Design the right rear leg of a toy spider that drives on hidden wheels; the leg only swings for show, nearly four times a second, and must never touch the wall it runs on. Heights are from that wall, distances from the pivot. The pivot is an upright post, 3.6 mm at its foot and 3.4 at its top, under a retainer at height 11.1. A bar with its top at 4.1 carries a 2 mm pin, 7 mm inboard and reaching height 7, which moves 1.2 mm fore and aft. The leg leaves through an arch in the shell, 10.5 to 12 mm out, 14.2 mm wide at wall level, with sides leaning in 3° and its top at 12.4. A chassis ledge lies 8.8 to 9.8 mm out at height 4.0. Children will grab and knock the leg, and the post mustn't take that. It should bend backward like a spider's. 200,000 a year.

Moulded ABS suits a light, tough, shaped limb. I core it from below to walls of about 1 mm, so it shows a closed round back and needs no side slides.

The root runs from height 4.3 to 10.9, which leaves 0.2 mm to the bar and to the retainer. Its bore has 0.26 mm of play on the post and follows the post's taper. A slot about 2.2 mm wide, from 3.2 to 8.5 mm inboard, takes the pin; the swing is atan(1.2/7) = 9.7° each way.

For knocks, a small pad on top ends 0.3 mm under the shell's arch, and the sole passes 0.3 mm over the ledge. A leg forced up or down meets these before it can load the post far.

The thigh rises to a knee about 37 mm high. The shin then turns 58° toward the rear and ends in a flat foot whose underside is 8.4 mm off the wall.

The model, in FreeCAD:

```python
"""Right rear leg."""

import math
import FreeCAD as App
import Part
from FreeCAD import Vector

WALL = 1.0
DRAFT = 0.6
PLAY, LEAD_IN = 0.2, 0.4         # running fits of moulded pieces, and the chamfers that lead them together
LEG_NOTCH_TOP = 12.4
SOLE_Z, ROOT_TOP, ROOT_W, ROOT_R = 4.3, 10.9, 8, 1.6
POST_D = 3.6
ARM, ARM_WAY = 7, -1             # from a pivot to the link bar's pin
NECK_W, NECK_L, LINK_PIN_D = 4.4, 9.5, 2
STOP_GAP, STOP_W, STOP_PAD = 0.3, 3, (9, 11.4)   # shell and chassis take a knock on a leg off its post
LIMB_WALL, LIMB_DRAFT, BEND_R, SEAM_W, SEAM_DEPTH = 1.05, 1, 8, 0.5, 0.2
FOOT_W, TOE_W, TOE_L = 7.2, 6.9, 7.4
REAR_LEG = dict(root=(8.4, 18.6), back=((12, -11.5, 3.5), (17.6, 9, 3.5), (21.4, 23.5, 3.5), (26.4, 32.4, 3.6), (33.6, 33, 3.8), (39.2, 23.5, 3.8), (47.6, 8.6, 3.3), (55, -6, 3.1)),
                thigh=((22, SOLE_Z), (27.2, 28.4)), shin=((34.2, 28.8), (44.8, 8.4)), bend=(26.4, -58), seam=30.2, foot=(47.8, -19, 13, 14.2))


def pad(x0, x1, y0, y1, z, r=0):
    """A rectangle at height z."""
    if not r:
        return Part.makePolygon([Vector(x0, y0, z), Vector(x1, y0, z), Vector(x1, y1, z), Vector(x0, y1, z), Vector(x0, y0, z)])
    corners = ((x1 - r, y0 + r, 270), (x1 - r, y1 - r, 0), (x0 + r, y1 - r, 90), (x0 + r, y0 + r, 180))
    arcs = [Part.makeCircle(r, Vector(x, y, z), Vector(0, 0, 1), a, a + 90) for x, y, a in corners]
    edges = []
    for arc, following in zip(arcs, arcs[1:] + arcs[:1]):
        edges += [arc, Part.makeLine(arc.valueAt(arc.LastParameter), following.valueAt(following.FirstParameter))]
    return Part.Wire(edges)


def tapered_pad(x0, x1, y0, y1, z, height, taper, r=0):
    """A block on a rectangle at height z, narrowing upwards."""
    y0, y1 = sorted((y0, y1))
    d = height * math.tan(math.radians(taper))
    return Part.makeLoft([pad(x0, x1, y0, y1, z, r),
                          pad(x0 + d, x1 - d, y0 + d, y1 - d, z + height, r - d if r else 0)], True, True)


def tapered_disc(d, z, height, taper):
    """A round block about the pivot, narrowing upwards."""
    return Part.makeCone(d / 2, d / 2 - height * math.tan(math.radians(taper)), height, Vector(0, 0, z))


def curve(points, steps=24):
    """A smooth line through points, as many close ones."""
    ends = [tuple(2 * a - b for a, b in zip(points[0], points[1])), *points, tuple(2 * a - b for a, b in zip(points[-1], points[-2]))]
    fine = []
    for p0, p1, p2, p3 in zip(ends, ends[1:], ends[2:], ends[3:]):
        before, span, after = (math.dist(a[:2], b[:2]) for a, b in ((p0, p1), (p1, p2), (p2, p3)))
        for t in (k / steps for k in range(steps)):
            fine.append(tuple((1 + 2 * t) * (1 - t) ** 2 * b + t * t * (3 - 2 * t) * c + t * (1 - t) * span * (
                (1 - t) * ((b - a) / before * span + (c - b) / span * before) / (before + span)
                - t * ((c - b) / span * after + (d - c) / after * span) / (span + after)) for a, b, c, d in zip(p0, p1, p2, p3)))
    return [*fine, points[-1]]


def station(limb, s):
    """The placement across a limb, s along its plan: x across, y along the limb, z up."""
    start, turn = limb["bend"]
    hand, a = math.copysign(1, turn), min(max(s - start, 0) / BEND_R, math.radians(abs(turn)))
    on = max(s - start - BEND_R * a, 0)
    origin = Vector(-hand * (BEND_R * (1 - math.cos(a)) + on * math.sin(a)), min(s, start) + BEND_R * math.sin(a) + on * math.cos(a), 0)
    return App.Placement(origin, App.Rotation(Vector(0, 0, 1), hand * math.degrees(a)))


def limb_section(limb, s, inset):
    """A limb's upright section: a round back on two drafted flanks."""
    line = curve(limb["back"], 60)
    a, b = next((a, b) for a, b in zip(line, line[1:]) if b[0] >= s)
    z, r = (p + (q - p) * (s - a[0]) / (b[0] - a[0]) for p, q in zip(a[1:], b[1:]))
    rise = max(h + math.sqrt((w - inset) ** 2 - (u - s) ** 2) for u, h, w in line if abs(u - s) < w - inset) - z
    r, low, lean = r - inset, -20 - inset, math.tan(math.radians(LIMB_DRAFT))
    place = station(limb, s)

    def on_plane(points):
        return [place.multVec(Vector(x, 0, h)) for x, h in points]

    back = Part.BezierCurve()
    back.setPoles(on_plane([(r, z), (r - lean * rise * 4 / 3, z + rise * 4 / 3), (lean * rise * 4 / 3 - r, z + rise * 4 / 3), (-r, z)]))
    flanks = Part.makePolygon(on_plane([(-r, z), (-r - lean * (z - low), low), (r + lean * (z - low), low), (r, z)]))
    return Part.Wire([back.toShape(), *flanks.Edges])


def limb_arch(limb, inset):
    """Thigh, knee and shin in one loft, before the underside is cut."""
    first, last = limb["back"][0][0] + 0.2 + inset, limb["back"][-1][0] - 0.2 - inset
    return Part.makeLoft([limb_section(limb, first + (last - first) * k / 21, inset) for k in range(22)], True, False, False, 8)


def side_prism(points, corner, reach):
    """A polygon in y and z, extruded both ways along x, with one corner rounded."""
    wire = Part.makePolygon([Vector(-reach, y, z) for y, z in [*points, points[0]]])
    prism = Part.Face(wire).extrude(Vector(2 * reach, 0, 0))
    middle = Vector(0, corner[0], corner[1])
    return prism.makeFillet(3, [e for e in prism.Edges if e.CenterOfMass.distanceToPoint(middle) < 1e-3])


def limb_underside(limb):
    """All that lies under a limb: its top is the limb's open edge and the mould's parting."""
    (heel, sole), crotch = limb["thigh"]
    hollow, (ankle, tread) = limb["shin"]
    thigh = side_prism([(-40, -30), (130, -30), (130, crotch[1]), crotch, (heel, sole), (-40, sole)], crotch, 80)
    shin = side_prism([(-90, -35), (160, -35), (160, tread), (ankle, tread), hollow, (-90, hollow[1])], hollow, 150)
    place = station(limb, ankle) * App.Placement(Vector(0, -ankle, 0), App.Rotation())
    return thigh.common(shin.transformed(place.toMatrix()))


def pebble(w, y0, y1, top, plan_r, edge_r, inset):
    """A drafted block with a rounded top, of which roots, feet and toes are made; w is its width at z = top - 7."""
    flare = (1 + inset) * math.tan(math.radians(LIMB_DRAFT))
    grow = flare - inset
    block = tapered_pad(-w / 2 - grow, w / 2 + grow, y0 - grow, y1 + grow, top - 8 - inset, 8, LIMB_DRAFT, plan_r + grow)
    return block.makeFillet(edge_r - inset, [e for e in block.Edges if e.CenterOfMass.z > top - inset - 0.01])


def leg_body(leg, inset):
    """Root, arch, foot and toe; with an inset, the room cored out of them."""
    out, turn, length, top = leg["foot"]
    ankle = App.Placement(station(leg, out).Base, App.Rotation(Vector(0, 0, 1), turn)).toMatrix()
    start, end = leg["root"]
    if inset:
        start = max(start, ARM + 1.4)                                   # the room begins beyond the link pin's slot
    body = limb_arch(leg, inset)
    body = body.fuse(pebble(ROOT_W, start, end, ROOT_TOP, ROOT_R + 0.4, ROOT_R, inset))
    body = body.fuse(pebble(FOOT_W, -2.6, length - TOE_L + 3.2, top, 3.1, 2.8, inset).transformed(ankle))
    return body.fuse(pebble(TOE_W, length - TOE_L - 0.6, length, top - 0.2, 3.35, 3.1, inset).transformed(ankle))


def leg_forms(leg, way):
    """The outer body of a leg, the room inside it, and what lies under it."""
    top = ROOT_TOP - 0.1
    bore, slot = POST_D + PLAY + 0.05, (LINK_PIN_D + PLAY + 0.05) / 2

    body = leg_body(leg, 0)
    body = body.fuse(tapered_pad(-NECK_W / 2, NECK_W / 2, min(way * NECK_L, 0), NECK_L + 0.1, SOLE_Z - 1, top - SOLE_Z + 1, DRAFT))
    body = body.fuse(tapered_pad(-STOP_W / 2, STOP_W / 2, *STOP_PAD, top - 0.5, LEG_NOTCH_TOP - STOP_GAP - top + 0.5, LIMB_DRAFT, 0.5))
    body = body.fuse(tapered_disc(bore + 2.2, SOLE_Z - 1, ROOT_TOP - SOLE_Z + 1, DRAFT))

    # the seam across the knee
    along = station(leg, leg["seam"]).Rotation.multVec(Vector(0, 1, 0))
    band = Part.Face(limb_section(leg, leg["seam"], -1)).translated(along * (-SEAM_W / 2)).extrude(along * SEAM_W)
    core = Part.Face(limb_section(leg, leg["seam"], SEAM_DEPTH))
    for side in (1, -1):
        band = band.cut(core.extrude(along * (side * SEAM_W)))
    body = body.cut(band)

    room = leg_body(leg, LIMB_WALL)
    for w in (-1, 1):
        room = room.fuse(tapered_pad(-slot, slot, w * 3.2, w * (ARM + 1.5), SOLE_Z - 2, top - WALL - SOLE_Z + 2, DRAFT))
    room = room.fuse(tapered_disc(bore + 0.02, SOLE_Z - 2, ROOT_TOP - SOLE_Z + 2, DRAFT))
    # funnels at the mouths of the bore and the link pin's slot
    room = room.fuse(tapered_disc(bore + 0.75, SOLE_Z - 0.1, LEAD_IN * 1.5, 35))
    room = room.fuse(tapered_pad(-slot - 0.35, slot + 0.35, way * 3.4, way * (ARM + 1.4), SOLE_Z - 0.1, LEAD_IN * 1.5, 35))
    return body, room, limb_underside(leg)


body, room, under = leg_forms(REAR_LEG, ARM_WAY)
result = body.cut(under).cut(room).removeSplitter()
Part.show(result)
```
